Behind the rubber seal of a small gas valve sits a coil spring, so that the seal can yield if the valve closes hard. Design the piece between the two. It must support the seal, keep the spring central and stop the seal solidly after it has yielded 0.3 mm.

Measure from the back of the seal. The seal is a flat disc 3 mm across, loaded at its centre by a valve seat 0.7 mm across. All this sits in a pocket 3.1 mm in diameter whose floor is 4.5 mm behind the seal. The spring is 2.8 mm outside, of 0.3 mm wire, and needs 4.0 mm of length between this piece and the pocket floor. It presses with about 1.2 N.

Clean, dry gas surrounds it, at 0 to 50 °C. Make 2,000 a year.

A disc with a pin covers all three duties in one turned piece.

The disc is 3 mm across, as wide as the seal, so the small seat at the centre cannot push the rubber back into the spring. It has 0.05 mm clearance all round in the pocket and slides freely. Its thickness is what the spring leaves: 4.5 − 4.0 = 0.5 mm.

The pin is 2 mm in diameter inside a coil bore of 2.8 − 2 × 0.3 = 2.2 mm, so it guides the spring with 0.1 mm clearance each side. Over the disc and pin the length is 4.2 mm. That leaves 0.3 mm to the pocket floor, where the pin lands and takes any further load. A 0.3 mm chamfer helps the spring over the pin's end.

It is 316L, tumbled and passivated, and needs no coating in dry gas.

The part in CadQuery (millimetres):

```python
"""Seal backing. Its pin centres the seal spring, and stops the seal when this has given way."""

import cadquery as cq

LEAD = 0.3
SEAL_D = 3
SEAL_GIVE = 0.3
BACKING_T = 0.5
GUIDE_D = 2
SEAL_SPRING_L = 4

BACKING_L = BACKING_T + SEAL_SPRING_L - SEAL_GIVE

result = (
    cq.Workplane("XY")
    .circle(SEAL_D / 2)
    .extrude(BACKING_T)
    .faces(">Z")
    .workplane()
    .circle(GUIDE_D / 2)
    .extrude(BACKING_L - BACKING_T)
    .faces(">Z")
    .edges()
    .chamfer(LEAD)
)
```
